This arbor turns once a minute in a watch's gear train and also carries an indicator in front of the dial. Heights are from the main plate's front face, positive towards the dial.

- Ruby bearings: hole 0.42 mm, inner face at -0.75; hole 0.17 mm, inner face at -3.90. Both are 0.4 mm thick.
- Driven by a 60-tooth wheel of module 0.18, cut in by 0.4 module, from -3.38 to -3.18. Ratio 7.5:1, centres 6.12 mm apart.
- Carries a brass wheel, bore 0.78 mm, from -2.70 to -2.50, which must not slip at 0.022 N mm.
- Carries the indicator's hub, bore 0.39 mm, from 1.90 to 2.20, through a 0.8 mm hole in the dial.
- Side load on the back bearing in a knock: 0.06 N.
- It runs for years between services.
- 50,000 a year.

The ratio asks for 8 leaves, and the wheel's cut-in is answered by shifting the leaves out by 0.4 module, which keeps the centres at 6.12 mm. The leaves are metal injection moulded with the arbor, in 420 stainless steel. The pivots are then turned, hardened and polished, since they run in ruby.

The leaves reach from -3.60 to -2.70, past the driving wheel on both sides, and their front end is the stop for the brass wheel. That wheel sits on a six-cornered seat, 0.87 mm over corners, which bite into its round bore. If the arbor in front of the seat were 0.8 mm thick too, the 0.78 mm bore would be forced along 1.73 mm of it and scraped wide before it meets the corners. So from -2.50 to -0.77 the arbor is turned down to 0.76 mm, along with the front pivot, and the wheel slides over it with 0.02 mm to spare.

The arbor is otherwise 0.8 mm thick, with shoulders 3.11 mm apart between rubies 3.15 mm apart: 0.04 mm of end play. The front pivot is 0.4 mm and runs on to 2.20, where the hub is pressed on.

The back pivot is only 0.15 mm thick, for low friction. In a knock, 0.06 N at 0.22 mm gives 40 MPa.

The model, in FreeCAD:

```python
"""Fourth pinion."""

import math
import FreeCAD as App
import Part
from FreeCAD import Vector


def polar(r, angle):
    return r * math.cos(math.radians(angle)), r * math.sin(math.radians(angle))


FINE_PLAY = 0.02
BITE = 0.07
DIAL_Z = 1.25
DIAL_T = 0.5
FACE_Z = DIAL_Z + DIAL_T
FOURTH_PINION = (0.18, 8, 0.4)
BACKLASH = 0.02
PIVOT_D = 0.15
PIVOT_L = 0.4
LONG_PIVOT_D = 0.4
SEAT_D = 0.8
SLIDE_D = 0.76  # in front of the seat, where the wheel's 0.78 bore slides over
PLATE_T = 0.75
BRIDGE_Z = -3.9
FRONT_END = -PLATE_T - FINE_PLAY
BACK_END = BRIDGE_Z + FINE_PLAY
WHEEL_T = 0.2
FOURTH_Z = -2.7
MOTION_T = 0.3


def teeth(gear, a, b, backlash=BACKLASH, addendum=0.8):
    """A 20 degree involute gear from a to b, with a tooth on +x."""
    m, n, shift = gear
    pressure = math.radians(20)
    base, root = m * n / 2 * math.cos(pressure), m * (n / 2 - 1.25 + shift)
    tip = m * (n / 2 + shift + addendum)
    middle = (root + tip) / 2

    def flank(r, side, k):
        roll = math.acos(min(1, base / r))
        half = (math.pi / 2 + 2 * shift * math.tan(pressure) - backlash / m) / n + math.tan(pressure) - pressure - math.tan(roll) + roll
        x, y = polar(r, side * math.degrees(half) + 360 * k / n)
        return Vector(x, y, a)

    edges = []
    for k in range(n):
        edges += [
            Part.LineSegment(flank(root, 1, k - 1), flank(root, -1, k)).toShape(),
            Part.Arc(flank(root, -1, k), flank(middle, -1, k), flank(tip, -1, k)).toShape(),
            Part.LineSegment(flank(tip, -1, k), flank(tip, 1, k)).toShape(),
            Part.Arc(flank(tip, 1, k), flank(middle, 1, k), flank(root, 1, k)).toShape(),
        ]
    return Part.Face(Part.Wire(edges)).extrude(Vector(0, 0, b - a))


def steps(*rows):
    """A round piece from rows of diameter, from, to."""
    pieces = [Part.makeCylinder(d / 2, b - a, Vector(0, 0, a)) for d, a, b in rows]
    return pieces[0].multiFuse(pieces[1:])


def biting(d, z, length):
    """A six-cornered seat, d over its corners, which cut into the round hole of what is pressed on."""
    corners = [Vector(*polar(d / 2, 60 * k), z) for k in range(6)]
    return Part.Face(Part.makePolygon(corners + corners[:1])).extrude(Vector(0, 0, length))


INDICATOR_Z = FACE_Z + 0.15

# Leaves on a stepped arbor, metal injection moulded in one piece
arbor = steps(
    (SEAT_D, BACK_END, FOURTH_Z + WHEEL_T),
    (SLIDE_D, FOURTH_Z + WHEEL_T, FRONT_END),
    (LONG_PIVOT_D, FRONT_END, INDICATOR_Z + MOTION_T),  # the front one carries the indicator
    (PIVOT_D, BACK_END - PIVOT_L, BACK_END),
)

result = (
    teeth(FOURTH_PINION, -3.6, FOURTH_Z)
    .fuse(arbor)
    .fuse(biting(SEAT_D + BITE, FOURTH_Z, WHEEL_T))
    .removeSplitter()
)
Part.show(result)
```
